The hand pump of our hydraulic press needs a relief valve that opens at 455 bar and shuts tight again afterwards. You have the moving part, the poppet.

Distances are along the valve's axis, from the seat:

- Seat: the edge of a 2 mm hole in the ductile iron pump body. It is coined at assembly by pressing the poppet into it.
- Chamber: 12.5 mm in diameter, reamed nowhere, so it guides only loosely. Oil must get past the poppet and leave at the far end.
- Spring: 11 mm outside, 7 mm inside, 36 mm long as fitted. It starts about 9 mm from the seat and must stay centred on the poppet.

The spring presses with 143 N. The valve works in clean mineral oil at 0 to 40 °C and opens only when the press is overloaded. It must seal even if the poppet leans in its chamber. One per press, 200 a year.

A loose chamber means that the poppet will lean, and a plain cone would then touch the seat on one side only. So the tip is a ball of 3 mm diameter, running into a 60° cone.

The seat touches the ball 42° from its axis, as asin(1/1.5), and the ball's surface continues to 60°. The collar has 0.75 mm of room a side at 7.5 mm from the ball's centre, which allows about 6° of lean. Contact therefore always stays on the ball.

- **Collar:** 11 mm across and 3 mm thick, as wide as the spring it carries. The gap round it is π/4 x (12.5² - 11²) = 28 mm², nearly nine times the seat hole, so it doesn't choke the flow.
- **Stem:** 6.5 mm by 10 mm, a loose fit inside the spring to centre it.
- **Nose:** 5 mm in diameter; the collar starts 6 mm from the tip.

It is turned from 42CrMo4 and hardened to 50 HRC, so that it coins the iron and not itself. The ball is form-ground last.

The part in FreeCAD (millimetres):

```python
"""Relief poppet. Z = 0 is the tip, which reaches 0.38 mm past the seat into its hole; +Z points to the spring."""

from math import cos, radians, sin, tan

import FreeCAD as App
import Part
from FreeCAD import Vector

POPPET_TIP = 3
POPPET_NOSE = (5, 6)
POPPET_COLLAR = (11, 3)
POPPET_STEM = (6.5, 10)


d, length = POPPET_NOSE
cone = (d / tan(radians(30)) - POPPET_TIP) / 2
r = POPPET_TIP / 2

# Half profile in the XZ plane, from the rounded tip upward
tip = Part.Arc(
    Vector(0, 0, 0),
    Vector(r * sin(radians(30)), 0, r - r * cos(radians(30))),
    Vector(r * sin(radians(60)), 0, r - r * cos(radians(60))),
).toShape()
points = [tip.Vertexes[-1].Point, Vector(d / 2, 0, cone), Vector(d / 2, 0, length)]
z = length
for d, length in (POPPET_COLLAR, POPPET_STEM):
    points += [Vector(d / 2, 0, z), Vector(d / 2, 0, z + length)]
    z += length
points += [Vector(0, 0, z), Vector(0, 0, 0)]

profile = Part.Face(Part.Wire([tip] + Part.makePolygon(points).Edges))
poppet = profile.revolve(Vector(0, 0, 0), Vector(0, 0, 1), 360)

result = poppet
Part.show(result)
```
